- 2,000 a year. Carries a vacuum pump's rotor at 60,000 rpm, up to 65 K warmer than the case.
- Heights in mm from the lower end.
- Ball bearing: Ø8 bore, 13 to 20, clamped from below by a nut with M7 × 0.75 thread and Ø7.5 pilot.
- Bearing mount: has a groove at 22.5 to 24 to catch oil creeping up the shaft.
- Motor magnet: Ø12 bore, 38 to 58; its Ø19.6 sleeve ends at 59.
- Drag hub: Ø22 bore, 71 to 85.25.
- Discs of 7075, fitted from below: three with Ø23 bore up to 106.25, three with Ø24 up to 139.25, one with Ø32 from 143 to 150.
- Bearing magnets: four brittle rings, Ø26 outside, Ø20 inside, 3 high, from 146; a 3 mm keeper ring follows.
- Inside them stands a fixed Ø18.5 holder, down to 136.75.
- Safety pin: Ø7.6, 10 deep from 135.5.

Everything on this shaft must run true to one axis, so I turn it from solid 7075-T6 bar. The discs are of the same alloy, so their shrink fits don't loosen as the rotor warms evenly.

The seats grow upwards in steps: 22.07, 23.06, 24.05 and 32.08 mm. Each kind of disc passes the smaller seats freely and grips only on its own, with 0.025 to 0.04 mm of interference a side. The inlet disc stops against a Ø36 shoulder, and the Ø24 discs against the step to 32 mm.

The top is a cup for the magnets. It is 0.035 mm a side smaller than they are and squeezes them, because brittle rings would crack if they had to carry their own hoop tension. Its lower part is Ø20, which clears the fixed holder by 0.75 mm.

A groove 1 mm wide, facing the mount's catch groove, throws off creeping oil. A 3 mm hexagon socket in the lower end holds the shaft while the nut is tightened.

The part in CadQuery (millimetres):

```python
"""Shaft."""

import math

import cadquery as cq

M7_FINE = (7, 0.75)
M7_NECK = 3
STACK_Z = 104
GAP = 1
SHORT_STAGE = 7
TALL_STAGE = 11
INLET_DISC = dict(bore=16, shrink=0.04, hub=28, high=7, crown=0, root=28, tip=56, row=7, blades=18, angle=35, thick=0.8)
MIDDLE_DISC = dict(bore=12, shrink=0.025, hub=20, high=TALL_STAGE, crown=2.25, root=27, tip=56, row=5, blades=20, angle=30, thick=0.8)
LOWER_DISC = dict(MIDDLE_DISC, bore=11.5, shrink=0.03, high=SHORT_STAGE, root=41, row=2.5, blades=32, angle=22)
LOWER_Z = [STACK_Z + k * SHORT_STAGE for k in range(2)]
UPPER_Z = [LOWER_Z[-1] + SHORT_STAGE + k * TALL_STAGE for k in range(4)]
CUP_Z = UPPER_Z[-1] - GAP + MIDDLE_DISC["crown"]
MIDDLE_DISC_Z = CUP_Z - 3 * TALL_STAGE
LOWER_DISC_Z = MIDDLE_DISC_Z - 3 * SHORT_STAGE
INLET_DISC_Z = UPPER_Z[-1] - GAP + TALL_STAGE - MIDDLE_DISC["row"]
INLET_DISC_TOP = INLET_DISC_Z + INLET_DISC["high"]
HUB_Z = 84
HUB_BORE_R = 11
HUB_SHRINK = 0.036
BOND = 0.025  # glue line
MAGNET_Z = 159
MAGNET_H = 3
MAGNETS = 4
MAGNET_GRIP = 0.035  # a side; it takes the hoop tension off the rotor's brittle magnets, hot and at speed
ROTOR_MAGNET = (13, 10)
CUP_FLOOR_Z = 148.5
KEEPER_H = 3
PIN_R = 3.8
PIN_IN = 10
SHAFT_TOP = MAGNET_Z + MAGNETS * MAGNET_H + KEEPER_H
MOTOR_MAGNET, MOTOR_MAGNET_Z, CAN_T, CAN_H = (9, 6, 20), 51, 0.8, 21
BEARING_Z = 26
JOURNAL_R = 4
BEARING_H = 7
CATCH_Z, CATCH_H, SLINGER = 35.5, 1.5, (5.25, 1)  # a groove in the shaft throws creeping oil into the mount's catch groove
SHAFT_Z = 13
SHAFT_THREAD_L = 7
SHAFT_NECK_L = 1.5
NUT_PILOT_R = 3.75
SHAFT_KEY = (3, 4)


def above(level, profile):
    """A profile in the pump's heights, measured from a piece's own origin."""
    return [(r, z - level, *corner) for r, z, *corner in profile]


def outline(corners):
    """The points around a list of corners; a negative third number chamfers its corner."""
    points = []
    for i, (x, y, *size) in enumerate(corners):
        if not size:
            points.append((x, y))
            continue
        for near in (corners[i - 1], corners[(i + 1) % len(corners)]):
            dx, dy = near[0] - x, near[1] - y
            t = -size[0] / math.hypot(dx, dy)
            points.append((x + t * dx, y + t * dy))
    return points


NECK_FOOT, SLINGER_TOP = SHAFT_Z + SHAFT_THREAD_L, CATCH_Z + CATCH_H
SPINDLE_R, HUB_SEAT = MOTOR_MAGNET[1] - BOND, HUB_BORE_R + HUB_SHRINK
LOWER_SEAT, MIDDLE_SEAT, INLET_SEAT = (disc["bore"] + disc["shrink"] for disc in (LOWER_DISC, MIDDLE_DISC, INLET_DISC))
SHAFT = above(SHAFT_Z, [
    (0, SHAFT_Z), (M7_FINE[0] / 2, SHAFT_Z, -0.6), (M7_FINE[0] / 2, NECK_FOOT), (M7_NECK, NECK_FOOT), (M7_NECK, NECK_FOOT + SHAFT_NECK_L),
    (NUT_PILOT_R - 0.004, NECK_FOOT + SHAFT_NECK_L, -0.4), (NUT_PILOT_R - 0.004, BEARING_Z + 0.5),
    (JOURNAL_R + 0.003, BEARING_Z + 1), (JOURNAL_R + 0.003, BEARING_Z + BEARING_H), (SPINDLE_R, BEARING_Z + BEARING_H, -0.3),
    (SPINDLE_R, SLINGER_TOP - SLINGER[1]), (SLINGER[0], SLINGER_TOP - SLINGER[1]), (SLINGER[0], SLINGER_TOP), (SPINDLE_R, SLINGER_TOP),
    (SPINDLE_R, MOTOR_MAGNET_Z + CAN_H), (MOTOR_MAGNET[0] + CAN_T, MOTOR_MAGNET_Z + CAN_H), (MOTOR_MAGNET[0] + CAN_T, HUB_Z - 6),
    (HUB_SEAT, HUB_Z - 1), (HUB_SEAT, LOWER_DISC_Z), (LOWER_SEAT, LOWER_DISC_Z + 0.5), (LOWER_SEAT, MIDDLE_DISC_Z),
    (MIDDLE_SEAT, MIDDLE_DISC_Z + 0.5), (MIDDLE_SEAT, CUP_Z), (INLET_SEAT, CUP_Z, -0.5), (INLET_SEAT, INLET_DISC_TOP),
    (INLET_DISC["bore"] + 2, INLET_DISC_TOP), (INLET_DISC["bore"] + 2, SHAFT_TOP, -0.5), (ROTOR_MAGNET[0] - MAGNET_GRIP, SHAFT_TOP, -0.3),
    (ROTOR_MAGNET[0] - MAGNET_GRIP, MAGNET_Z), (ROTOR_MAGNET[1], MAGNET_Z), (ROTOR_MAGNET[1], CUP_FLOOR_Z),
    (PIN_R, CUP_FLOOR_Z), (PIN_R, CUP_FLOOR_Z - PIN_IN - 1), (0, CUP_FLOOR_Z - PIN_IN - 1)])

flats, deep = SHAFT_KEY
shaft = (
    cq.Workplane("XZ")
    .polyline(outline(SHAFT))
    .close()
    .revolve(360, (0, 0), (0, 1))
    .cut(cq.Workplane("XY").polygon(6, flats / math.cos(math.pi / 6)).extrude(deep))
    .cut(cq.Workplane("XY").circle(flats / 2).extrude(deep + 1))
)

result = shaft
```
